Our car carrier's upper beds have raised aluminium rails, 70 mm wide and 100 mm high, that stop short of the bed's front. Their square ends would catch a low bumper or a slack chain. Design the piece that leads from the rail's top down to the deck.

Take the foot of the rail's end face as datum. The aluminium deck is flat and clear for 280 mm in front of it; keep the strip beyond that free for chains. Nothing may stand above the rail's top or wider than the rail. Car wheels pass well to the sides, so allow only 500 N pressing down anywhere, plus scraping. It is outdoors, in salt. The shop's saw mitres to 60 degrees at most. Four go on each trailer, 240 a year.

A sloping strip is enough here, since no wheel ever stands on it. I saw it from 70 × 8 mm flat bar in 6061-T6, which matches the rail's width and welds to it.

The underside runs from 91 mm up the rail's end to the deck 230 mm out, which is 247 mm of bar at 21.6 degrees and inside the 280 mm that are clear. The upper end is cut so that it stands upright against the rail. Its top edge comes 0.4 mm below the rail's top, so nothing catches there.

At the toe a feather edge would need the underside cut away at a mitre of 68 degrees, and the saw's 60 would leave its sharp tip 2 mm off the deck. I take the 60 degrees off the top corner instead, which leaves a blunt face about 12.5 mm high, leaning at 52 degrees to the deck.

With 500 N at mid-length and both ends simply resting, the bending stress is 500 × 247 / 4 / 747 = 41 MPa, safe even beside a weld.

The model, in CadQuery:

```python
"""Rail ramp, drawn lying flat: x runs along its underside from the rail to the toe, and z is up through its thickness.

On the bed the origin lies 91 mm above the foot of the rail's end face, and x slopes 21.6 degrees down to the deck.
"""

from math import atan2, degrees, dist, radians, tan
import cadquery as cq


def slope(a, b):
    return degrees(atan2(b[1] - a[1], b[0] - a[0]))


RAIL_W = 70
RAIL_H = 100
RAMP_RUNS = (250, 350)
RAMP_T = 8

RAMP = [(0, RAIL_H - RAMP_T - 1), (RAMP_RUNS[0] - 20, 0)]
length = dist(*RAMP)
bevels = (slope(*RAMP), -60)

result = (
    cq.Workplane("XZ")
    .polyline([
        (0, 0),
        (length, 0),
        (length + RAMP_T * tan(radians(bevels[1])), RAMP_T),
        (RAMP_T * tan(radians(bevels[0])), RAMP_T),
    ])
    .close()
    .extrude(RAIL_W / 2, both=True)
)
```
